Three of these gears share the torque in each planetary stage of a drive module, and each module has two stages.

Every gear turns on a 14 mm pin with a drawn cup needle bearing, 20 mm outside and 12 mm long. The pin's head, 23 mm across, and the carrier's face stand 13.3 mm apart and hold the gear endways. It runs between a sun of 12 teeth, shifted by +0.4 module, and a fixed ring of 72 teeth, both module 1 with 20° pressure angle. The ring's gaps are cut for teeth shifted by −0.4 module. The pins lie 21 mm from the sun's axis.

At peak each mesh carries 633 N, in the same direction, so the bearing sees 1,267 N. The gear turns at up to 343 rpm on its pin and reverses often. Grease is filled once, for 10,000 hours. 1,800 a year.

Teeth that are loaded on one flank by the sun and on the other by the ring bend both ways every turn. That calls for a hard case on a tough core: 16MnCr5, turned, hobbed, case hardened, and ground in the bore.

The count is (72 − 12) / 2 = 30 teeth. A shift of −0.4 module cancels the sun's and keeps the 21 mm centre distance. The tips are 31.2 mm across.

The gear is 13 mm long, which leaves 0.3 mm between pin head and carrier. Its teeth are 12 mm wide. At each end a hub 24 mm across stands 0.5 mm proud, so that this smooth ring rubs and the tooth ends don't. Each millimetre of face carries 633 / 12 = 53 N.

The bore is 19.97 mm, tight on the 20 mm cup, which has no other hold. Between bore and tooth roots 3.4 mm of steel remains.

The model, in FreeCAD:

```python
"""Planet."""

import FreeCAD as App
import Part
from FreeCAD import Vector
from math import acos, cos, degrees, pi, radians, sin, tan

TIGHT = 0.03
EDGE = 0.5  # lead-in chamfer
MODULE, BACKLASH = 1, 0.06
PLANET_Z = 30
SHIFT = 0.4
PLANET_FACE = 12
PLANET_L = 13
PLANET_HUB = 24
NEEDLE = (14, 20, 12)


def polar(r, angle, z=0):
    return Vector(r * cos(radians(angle)), r * sin(radians(angle)), z)


def tip_d(teeth, module=MODULE, shift=0):
    return module * (teeth + 2 + 2 * shift)


def flank(teeth, module, shift, backlash, root, tip, blend=0.3):
    """One flank of a 20 degree involute tooth as (radius, degrees off the tooth's middle), from the root to the tip."""
    pitch, pressure = module * teeth / 2, radians(20)
    base = pitch * cos(pressure)
    half = (module * (pi / 2 + 2 * shift * tan(pressure)) - backlash) / (2 * pitch) + tan(pressure) - pressure
    start = max(base, root / 2 + blend * module)
    radii = [start + (tip / 2 - start) * (k / 4) ** 1.3 for k in range(5)]
    points = [(r, degrees(half - tan(acos(base / r)) + acos(base / r))) for r in radii]
    return [(root / 2, points[0][1] + degrees(0.7 * blend * module / pitch))] + points


def pattern_of_gaps(teeth, side, back, z, height):
    """One gap, drawn from its flank and closed at the radius `back`, extruded from z and patterned round."""
    low, high = [polar(r, -a, z) for r, a in side], [polar(r, a, z) for r, a in side]
    low_curve, high_curve = Part.BSplineCurve(), Part.BSplineCurve()
    low_curve.interpolate(low)
    high_curve.interpolate(high)
    corners = [low[-1], polar(back, -side[-1][1], z), polar(back, side[-1][1], z), high[-1]]
    edges = [low_curve.toShape()]
    edges += [Part.makeLine(a, b) for a, b in zip(corners, corners[1:])]
    edges += [high_curve.toShape(), Part.makeLine(high[0], low[0])]
    gap = Part.Face(Part.Wire(edges)).extrude(Vector(0, 0, height))
    return [gap.rotated(Vector(0, 0, 0), Vector(0, 0, 1), (k + 0.5) * 360 / teeth) for k in range(teeth)]


def tooth_gaps(teeth, z, height, module=MODULE, shift=0, backlash=BACKLASH):
    """All that a hob takes off a blank; the first tooth lies on +x."""
    tip = tip_d(teeth, module, shift)
    side = flank(teeth, module, shift, backlash, tip - 4.5 * module, tip + 0.1 * module)
    return pattern_of_gaps(teeth, [(r, 180 / teeth - a) for r, a in side], tip / 2 + 1, z, height)


PLANET_TIP, PLANET_STEP = tip_d(PLANET_Z, shift=-SHIFT), (PLANET_L - PLANET_FACE) / 2

tip_r, hub_r, bore_r = PLANET_TIP / 2, PLANET_HUB / 2, (NEEDLE[1] - TIGHT) / 2
top = PLANET_L - PLANET_STEP
section = [
    (bore_r + EDGE, 0),
    (hub_r, 0),
    (hub_r, PLANET_STEP),
    (tip_r - EDGE, PLANET_STEP),
    (tip_r, PLANET_STEP + EDGE),
    (tip_r, top - EDGE),
    (tip_r - EDGE, top),
    (hub_r, top),
    (hub_r, PLANET_L),
    (bore_r + EDGE, PLANET_L),
    (bore_r, PLANET_L - EDGE),
    (bore_r, EDGE),
]
profile = Part.Face(Part.makePolygon([Vector(r, 0, z) for r, z in section + section[:1]]))

# the seam of the turned blank lies in the middle of a gap
profile.rotate(Vector(0, 0, 0), Vector(0, 0, 1), 180 / PLANET_Z)
planet = profile.revolve(Vector(0, 0, 0), Vector(0, 0, 1), 360)
planet = planet.cut(tooth_gaps(PLANET_Z, PLANET_STEP, PLANET_FACE, shift=-SHIFT))

result = planet
Part.show(result)
```
